A ten-turn potentiometer tells a cart's controller how far its wheels are steered. This gear drives it from the steering gear.

- Steering gear: module 1.5, 72 teeth, 20 degrees, 10 mm wide, teeth thinned by 0.125 mm; it turns 90 degrees each way.
- Distance between the axes: 72 mm.
- The potentiometer's shaft is round, 6 mm, and comes from above. It ends 1 mm above the steering gear's lower face; the potentiometer's bush begins 18.5 mm above that face.
- The gear must be adjustable on the shaft, to set zero, and lockable from the side with the steering gear in place.
- Play: at most half a degree of steering.
- Load: only the potentiometer's friction. 200 a year.

The distance of 72 mm and module 1.5 leave 24 teeth. The shaft then turns three times as far as the steering, 1.5 turns in all, well inside ten.

For 200 a year I turn it from C45 bar, ream the bore and hob the teeth. Load doesn't ask for steel; the small thread for the set screw does, since plastic would creep under it.

The teeth are 10 mm wide, like their partner's, and thinned by 0.125 mm. Total play is 0.25 mm at a radius of 54 mm, or 0.27 degrees of steering.

Above the teeth a 20 mm hub brings the length to 17.5 mm, 1 mm short of the bush. Its M4 set screw sits 13.8 mm up, so a key passes over the steering gear. It grips the round shaft at any angle.

The model, in CadQuery:

```python
"""Sensor pinion."""

import math
import cadquery as cq

MODULE = 1.5
PINION_TEETH = 24
GEAR_W = 10
BACKLASH = 0.25
PINION_HUB = (20, 17.5)
SET_SCREW_Z = 13.8
POT_SHAFT = 6


def polar(radius, angle):
    return radius * math.cos(math.radians(angle)), radius * math.sin(math.radians(angle))


def teeth(count):
    """A spur gear's outline, 20 degrees, with a tooth on +x."""
    pitch = MODULE * count / 2
    base, root, tip = pitch * math.cos(math.radians(20)), pitch - 1.25 * MODULE, pitch + MODULE
    involute = lambda r: math.tan(a := math.acos(min(base / r, 1))) - a
    half = lambda r: math.degrees((math.pi * MODULE - BACKLASH) / 4 / pitch + involute(pitch) - involute(r))
    radii = [root + (tip - root) * k / 5 for k in range(6)]
    sketch = cq.Workplane("XY")
    for k in range(count):
        a = 360 * k / count
        sketch = (
            sketch.spline([polar(r, a - half(r)) for r in radii])
            .lineTo(*polar(tip, a + half(tip)))
            .spline([polar(r, a + half(r)) for r in radii[::-1]])
        )
        if k < count - 1:
            sketch = sketch.lineTo(*polar(root, a + 360 / count - half(root)))
    return sketch.close()


bore = POT_SHAFT

hub = cq.Workplane("XY").circle(PINION_HUB[0] / 2).extrude(PINION_HUB[1]).faces(">Z").edges().chamfer(0.5)

part = (
    teeth(PINION_TEETH)
    .extrude(GEAR_W)
    .union(hub)
    .faces(">Z")
    .workplane(origin=(0, 0, PINION_HUB[1]))
    .hole(bore)
    .edges(cq.selectors.RadiusNthSelector(0))
    .chamfer(0.4)
)

set_screw = cq.Workplane("YZ").center(0, SET_SCREW_Z).circle(4 / 2).extrude(PINION_HUB[0])

result = part.cut(set_screw)
```
